The nose cover of a flat AGV. Heights are from the floor, and distances ahead from the vehicle's middle.

It covers from 60 to 270 high and meets the side panels at 595 ahead, where the body is 1250 wide with a 45° shoulder from 246 up. Two M6 threaded standoffs end at 696 ahead, 438 each side, 175 high. A rubber bumper below reaches 726 and gives 20 when hit; the cover must stay behind that.

A laser scanner on the centre line has its axis at 670 and its beam at 128 high. It must see a full half circle. Its head is 48 across and 37 high. A control panel behind, with its face at 661, needs an opening 756 wide from 153 upward. Two Wi-Fi antennas are stuck inside. 200 a year, and tooling money is short.

The antennas rule out sheet metal, and the tooling money rules out an injection mould of this width. So the cap is ABS, vacuum-formed over an aluminium tool, with a wall of 4 mm on its face, which meets the tool first. Sides and roof come out thinner than the 4 mm drawn. On a tool cut to the drawn inside, their outside would then lie lower than the side panels at the seam. So the tool is left oversize there, and milled down after a first pull until the cap comes out flush with them. On the standoffs its face comes to 700, which is 6 behind the bumper when that is pressed in.

It leaves the tool lengthwise, so sides, roof and groove all have 3° of draft, and the front corners are R100.

The scanner looks out through a groove round the nose. Its floor is 34 deep, at 666 ahead. That is 4 behind the scanner's axis, so no plastic stands in the half circle. The groove is 26 high at its floor, flares outward, and runs out in both corners. Its wall is drawn 4 mm thick too, but to line the tool's groove the sheet must stretch from about 43 to 99. That leaves about 1.7 mm on average, and less at the root, so a plug must help the sheet in. The cap's inside lies on the tool, so the thinner wall only makes the groove roomier for the beam.

After forming, a router cuts the 76 × 38 scanner window, the panel's opening up through the shoulder, and two 6.6 screw holes. The cap is then painted.

CAD program (build123d, mm):

```python
"""Front cap."""

import math
from build123d import *

WIDTH, LENGTH, CORNER = 1250, 1400, 100
SKIRT, SHOULDER, ROOF = 60, 246, 270  # lower edge, start of the 45 degree shoulder, top
SEAM = 595
CAP_WALL = 4
CAP_BLEND = 8
CAP_DRAFT = 3
GROOVE_Z, GROOVE_H, GROOVE_LIP, GROOVE_ROOT = 128, 26, 7, 5  # scanner groove; it runs out in the corners
GROOVE_DEEP = 34  # its floor lies behind the scanner's axis, so that the beam sweeps a full 180 degrees
SCAN_WINDOW = (76, 38)
PANEL_W, PANEL_LOW, PANEL_BACK = 756, 153, 38  # window of the black panel, which lies sunk behind it
PANEL_SCREW_X, PANEL_SCREW_Z = 438, 175
CLEAR = {3: 3.4, 4: 4.5, 5: 5.5, 6: 6.6, 8: 9, 10: 11}
SIDES = (1, -1)
CUT = Mode.SUBTRACT


def tan(degrees):
    return math.tan(math.radians(degrees))


FRONT, CAP_INSIDE = -LENGTH / 2, LENGTH / 2 - CAP_WALL


def cap_body(inset=0, low=SKIRT, back=0):
    """The solid form of an end cap, facing -y. inset: the wall's thickness, for its inside."""
    side, nose = WIDTH / 2 - inset, FRONT + inset
    taper = lambda y: side + (y + SEAM) * tan(CAP_DRAFT)
    with BuildPart() as body:
        with BuildSketch(Plane.XY.offset(low)) as plan:
            Polygon((-taper(back - SEAM), back - SEAM), (-taper(nose), nose), (taper(nose), nose), (taper(back - SEAM), back - SEAM), align=None)
            fillet(plan.vertices().group_by(Axis.Y)[0], CORNER - inset)
        extrude(amount=SHOULDER - inset * tan(22.5) + 30 - low)
        chamfer(body.edges().group_by(Axis.Z)[-1].sort_by(Axis.Y)[:-1], 30)
        split(bisect_by=Plane((0, -SEAM, ROOF - inset), z_dir=(0, -tan(CAP_DRAFT), 1)), keep=Keep.BOTTOM)
        fillet([e for e in body.edges() if e.bounding_box().min.Z > SHOULDER - 5 and e.bounding_box().size.Z < 8 and e.center().Y < back - SEAM - 1], CAP_BLEND - inset)
    return body.part


def front_body(inset=0, low=SKIRT, back=0):
    half, flare = GROOVE_H / 2 + inset, 40 * tan(CAP_DRAFT)
    with BuildPart() as body:
        add(cap_body(inset, low, back))
        with BuildSketch(Plane.YZ) as groove:
            with Locations((FRONT + GROOVE_DEEP + inset, GROOVE_Z)):
                Polygon((0, -half), (0, half), (-40, half + flare), (-40, -half - flare), align=None)
            fillet(groove.vertices().group_by(Axis.X)[-1], GROOVE_ROOT + inset)
        extrude(amount=WIDTH / 2, both=True, mode=CUT)
        fillet(body.edges(Select.NEW), GROOVE_LIP - inset)
    return body.part


FRONT_WINDOWS = [(0, PANEL_LOW + 70, PANEL_W, 140, 5), (0, GROOVE_Z, *SCAN_WINDOW, 5)]
FRONT_DEPTHS = (PANEL_BACK, GROOVE_DEEP + CAP_WALL + 2)  # how far back the front windows are cut

with BuildPart() as cap:
    add(front_body())
    add(front_body(CAP_WALL, SKIRT - 5, 5), mode=CUT)
    for (x, z, w, h, r), depth in zip(FRONT_WINDOWS, FRONT_DEPTHS):
        with BuildSketch(Plane.XZ.offset(LENGTH / 2 - depth)):
            with Locations((x, z)):
                RectangleRounded(w, h, r)
        extrude(amount=depth + 1, mode=CUT)
    with BuildSketch(Plane.XZ.offset(CAP_INSIDE - 1)):
        with Locations(*[(s * PANEL_SCREW_X, PANEL_SCREW_Z) for s in SIDES]):
            Circle(CLEAR[6] / 2)
    extrude(amount=CAP_WALL + 2, mode=CUT)

result = cap.part
```
